- Keeps rain off a drone's motor, speed controller and lamp board while letting their heat out. This version has no antenna on top.
- Datum: the motor's axis, with x outward along the arm and z from the arm's axis.
- Motor bell: 68 mm across, spinning, from z −14 downward. The propeller's hub starts at z −39.
- Inner frame: flat top at z 20, M3 threads at x −4, y ±28.
- Arm end: a round sleeve 36 mm across on the arm's axis, entering from inboard. The cover must go on and off with the arm in place.
- Lamp board: upright at x 29 to 31, 23 mm wide, top at z 28. Its lens is 20 × 7 mm with 2.5 mm corners, centred at z 24.
- Carries only its own weight and the propeller's wash. Outdoors, −20 to 45 °C.
- Make 100 a year.

The cover is a drum open at the bottom, so it drops over the finished pod and drains by itself. An outside diameter of 80 mm with 2 mm walls leaves 4 mm round the spinning bell. The rim ends at z −24, 15 mm above the propeller's hub.

Eighteen slots, 25 × 3 mm and in groups of three, let air through. They lean by 13° and leave bars about 4 mm wide.

Inboard, a 36.6 mm wide opening runs up from the rim and clears the sleeve. Above it a half-round hood reaches 11 mm past the drum and sheds rain over the joint, with a bead to stiffen its edge.

The top is at z 22, but the lamp board needs more, so a housing on the outer side rises to z 31. Its window has 0.2 mm of play round the lens, for sealant. Two screws hold the cover.

These curves and slots suit PA12 powder printing, which needs no mould.

CAD program (build123d, mm):

```python
"""Pod cover."""

import functools
from build123d import *

CLEAR = {2: 2.4, 3: 3.4, 4: 4.5}             # clearance holes
MOUNT_D = 36
COVER_SCREWS = [(-4, -28), (-4, 28)]
POD_D, POD_WALL, POD_BOTTOM, POD_TOP, POD_EDGE = 80, 2, -24, 22, 4
POD_CEILING = POD_TOP - POD_WALL
HUMP_X, HUMP_TOP, HUMP_HALF = 20, 31, 12
VENT_GROUPS, VENT_PITCH, VENT, VENT_LEAN = (30, 78, 126), 10, (25, 3), 13
LENS_W, LENS_H, LAMP_Z = 20, 7, 24
LAMP_X = 29
TO_MINUS_X = Rot(0, -90, 0)
STANDING = (Align.CENTER, Align.CENTER, Align.MIN)
CUT = Mode.SUBTRACT


def post(d, z0, z1, at=((0, 0),), mode=Mode.ADD):
    with Locations(*[(x, y, z0) for x, y in at]):
        Cylinder(d / 2, z1 - z0, align=STANDING, mode=mode)


def bore(d, z0, z1, at=((0, 0),)):
    post(d, z0, z1, at, CUT)


def turned(points, axis=Axis.Z, mode=Mode.ADD):
    """Revolves an outline of (radius, length along the axis)."""
    with BuildSketch(Plane.XZ if axis == Axis.Z else Plane.YX) as outline:
        Polygon(*points, align=None)
    revolve(outline.sketch, axis, mode=mode)


def prism(plane, points, amount, both=False, mode=Mode.ADD):
    with BuildSketch(plane) as outline:
        Polygon(*points, align=None)
    extrude(outline.sketch, amount, dir=plane.z_dir, both=both, mode=mode)


def pod_body(wall):
    """The drum with its lamp housing, or the room inside them."""
    r, top, shoulder = POD_D / 2 - wall, POD_TOP - wall, POD_TOP - POD_EDGE - wall / 2
    with BuildPart() as body:
        prism(Plane.YZ.offset(HUMP_X + wall), [(-r, 12 - wall), (r, 12 - wall), (r, 16 - wall), (HUMP_HALF - wall / 4, HUMP_TOP - wall), (wall / 4 - HUMP_HALF, HUMP_TOP - wall), (-r, 16 - wall)], r)
        fillet(body.edges().filter_by(Axis.X).group_by(Axis.Z)[-1], 8 - wall)
        turned([(0, POD_BOTTOM - wall), (r + 5, POD_BOTTOM - wall), (r + 5, shoulder - 5), (r + shoulder - top, top), (0, top)])
        Cylinder(r, POD_D, rotation=(0, 0, 180), mode=Mode.INTERSECT)
    return body.part


def lens_outline(play):
    with BuildSketch(Plane.YZ.offset(LAMP_X)) as outline:
        with Locations((0, LAMP_Z)):
            RectangleRounded(LENS_W + play, LENS_H + play, 2.5)
    return outline.sketch


@functools.cache
def make_pod_cover():
    outside, room, window = pod_body(0), pod_body(POD_WALL), lens_outline(0.4)
    with BuildPart() as cover:
        with Locations(TO_MINUS_X):                          # hood over the sleeve
            post(MOUNT_D + 4.6, POD_D / 4, POD_D / 2 + 11)
            post(MOUNT_D + 7.6, POD_D / 2 + 6, POD_D / 2 + 11)   # and its bead
        chamfer(cover.edges().filter_by(GeomType.CIRCLE).group_by(SortBy.RADIUS)[-1], 1.2)
        split(bisect_by=Plane.XY.offset(3), keep=Keep.TOP)
        add(outside)
        add(room, mode=CUT)
        with BuildSketch(Plane.YZ.offset(-POD_D / 4)):
            SlotCenterPoint((0, POD_BOTTOM), (0, 0), MOUNT_D + 0.6)
        extrude(amount=-POD_D / 2, mode=CUT)
        vents = [Rot(0, 0, side * (group + k * VENT_PITCH)) * Pos(POD_D / 2 - 5, 0, -1) * Plane.YZ.location * Rot(0, 0, 90 - side * VENT_LEAN)
                 for side in (-1, 1) for group in VENT_GROUPS for k in (-1, 0, 1)]
        with BuildSketch(*vents):
            SlotOverall(*VENT)
        extrude(amount=6, mode=CUT)
        extrude(window, POD_D / 4, mode=CUT)
        bore(CLEAR[3], POD_CEILING - 1, POD_TOP, COVER_SCREWS)
    return cover.part


result = make_pod_cover()
```
